The lever of a hand pump. Positions are from its pivot, with the pump in front.
- Pivot: between ears 26 mm apart, on an 11.85 mm shank.
- Rod: must be moved from 47 mm above the pivot to 38 mm below, at 56 to 73 mm in front. Its flat eye is 4 mm thick, 19.6 mm wide and runs 12 mm past the pin. The pin is a bolt with a 9.85 mm shank, 31 mm long between head and nut.
- Rod pull: 400 N with the pump at its limit, for no more than 100 N at the hand.
- Downward stop: a wall 30 mm wide, its rear face 17 mm behind the pivot and its top 35 mm below.
- The pump's cap and a screw head reach 28 mm behind the pivot, about 80 mm below it.
- The handle may reach 430 mm. The counter is 408 mm below.
- Bare hands, outdoors. 4,000 a year.

The rod's two end positions both lie 73 mm from the pivot, so that is the short arm, and the swing is 71.5°. With the hand 335 mm out, 400 N on the rod takes 400 x 73 / 335 = 87 N. The tip is about 368 mm from the pivot, so it can't strike the counter.

I cast it flat in grey iron. The bar is crowned on back and belly for the hand, and fluted at the sides, where metal adds little bending strength. At 100 N the section near the hub sees roughly 20 MPa. It curves out and down, clear of the cap and screw.

A web under the bar ends in a heel that meets the stop squarely enough to take the handle's weight at rest.

The fork's boss is 29 mm wide, 2 mm less than the bolt's shank, so the nut can't squeeze it. Its 6 mm slot and both holes are cut in one set-up, which keeps them parallel.

The model, in CadQuery:

```python
"""Handle."""

import math

import cadquery as cq

PIVOT_HOLE = 12
EYE_Y, EYE_Z, EYE_HOLE, FORK_W = 66, 31, 10, 29
BAR = [(EYE_Y - 2, EYE_Z + 1, 24, 20), (38, 41, 26.5, 21), (8, 42, 27, 23), (-23, 28, 26, 24), (-52, 2, 23.5, 24),
       (-74, -37, 21, 23), (-87, -79, 20, 22), (-102, -120, 19, 21), (-124, -159, 18, 20), (-151, -197, 17, 20),
       (-177, -232, 17, 20), (-194, -267, 16.5, 20), (-200, -298, 16, 19)]
HUB_R, HUB_W, WEB_T = 16, 24, 8
FORK_R, FORK_SLOT, FORK_DEPTH, SLOT_CUTTER = 17, 6, 20, 100
NECK = [(0, 6, 11, 11), (2, 21, 9.5, 8), (8, 35, 10, 14)]  # y, z and half axes
WEB = [(0, -8), (6, 36), (-22, 22), (-47, -1), (-69, -38), (-51, -15, 9), (-28.3, -39, 3), (-21, -12, 10)]  # ends in the stop heel


def outline(corners):
    """A face through corners (u, v) or (u, v, fillet radius)."""
    sketch = cq.Sketch().face(cq.Wire.makePolygon([cq.Vector(*c[:2]) for c in corners], close=True))
    for u, v, radius in (c for c in corners if len(c) == 3):
        sketch = sketch.reset().vertices(cq.selectors.NearestToPointSelector((u, v, 0))).fillet(radius)
    return sketch.reset()


def turned(y, z, radius, width):
    """A crowned boss about the x direction, centred on (y, z)."""
    profile = outline([(-width / 2, 0), (width / 2, 0), (width / 2, radius - 0.5, 2.5), (0, radius), (-width / 2, radius - 0.5, 2.5)])
    return cq.Workplane("XZ", origin=(0, y, z)).placeSketch(profile).revolve(360, (0, 0, 0), (1, 0, 0))


def drafted(face, width, draft=2):
    """A face of the y-z plane, drawn out to both sides with draft."""
    return cq.Workplane("YZ").placeSketch(face).extrude(width / 2, taper=draft).mirror("YZ", union=True)


def lofted(sections):
    """A smooth solid through the outlines of the sections."""
    wires = [section.faces().val().outerWire() for section in sections]
    return cq.Workplane(obj=cq.Solid.makeLoft(wires))


def bar_section(width, depth, radius=3):
    """Crowned back and belly, fluted sides."""
    a, b, side = 0.72 * width, depth / 2, width / 2

    # ellipse parameter where the corner radius runs into the crown
    low, high = math.acos(side / a), math.pi / 2
    for _ in range(60):
        t = (low + high) / 2
        normal = math.atan2(a * math.sin(t), b * math.cos(t))
        if a * math.cos(t) - radius * math.cos(normal) > side - radius:
            low = t
        else:
            high = t
    x, y = side - radius, b * math.sin(t) - radius * math.sin(normal)  # centre of the corner radius
    corner = [(x + radius * math.cos(angle), y + radius * math.sin(angle)) for angle in (0, normal / 2, normal)]

    start = math.degrees(t)
    edges = [
        cq.Edge.makeLine(cq.Vector(side, -y), cq.Vector(side, y)),
        cq.Edge.makeEllipse(a, b, angle1=start, angle2=180 - start),
        cq.Edge.makeLine(cq.Vector(-side, y), cq.Vector(-side, -y)),
        cq.Edge.makeEllipse(a, b, angle1=180 + start, angle2=360 - start),
    ]
    for i, j in ((1, 1), (-1, 1), (-1, -1), (1, -1)):
        edges.append(cq.Edge.makeThreePointArc(*[cq.Vector(i * u, j * v) for u, v in corner]))

    return (
        cq.Sketch()
        .face(cq.Wire.assembleEdges(edges))
        .push([(-0.625 * width, 0), (0.625 * width, 0)])
        .ellipse(0.41 * width, 0.225 * depth, mode="s")
        .reset()
        .clean()
    )


def handle_casting():
    # spine through the section centres, with the chord length as parameter
    spans = [math.dist(a[:2], b[:2]) for a, b in zip(BAR, BAR[1:])]
    params = [float(sum(spans[:i])) for i in range(len(BAR))]
    spine = cq.Edge.makeSpline([cq.Vector(0, y, z) for y, z, _, _ in BAR], parameters=params)

    sections = []
    for (y, z, width, depth), param in zip(BAR, params):
        plane = cq.Plane((0, y, z), (1, 0, 0), spine.tangentAt(param, mode="parameter"))
        sections.append(bar_section(width, depth).moved(plane.location))
    bar = lofted(sections)

    # rounded end: half of the last section, turned about its width
    half = bar_section(width, depth).push([(0, depth)]).rect(2 * width, 2 * depth, mode="i").reset()
    end = cq.Workplane(plane).placeSketch(half).revolve(180, (0, 0, 0), (1, 0, 0))

    neck = lofted([cq.Sketch().ellipse(across, along).moved(cq.Location((0, y, z))) for y, z, across, along in NECK])

    return (
        bar.union(end)
        .union(neck)
        .union(drafted(outline(WEB), WEB_T))
        .union(turned(0, 0, HUB_R, HUB_W))
        .union(turned(EYE_Y, EYE_Z, FORK_R, FORK_W))
    )


slot = (
    cq.Workplane("YZ", origin=(-FORK_SLOT / 2, 0, 0))
    .center(EYE_Y - FORK_DEPTH + SLOT_CUTTER / 2, EYE_Z)
    .circle(SLOT_CUTTER / 2)
    .extrude(FORK_SLOT)
)
holes = (
    cq.Workplane("YZ", origin=(-FORK_W, 0, 0))
    .circle(PIVOT_HOLE / 2)
    .moveTo(EYE_Y, EYE_Z)
    .circle(EYE_HOLE / 2)
    .extrude(2 * FORK_W)
)

result = handle_casting().cut(slot).cut(holes)
```
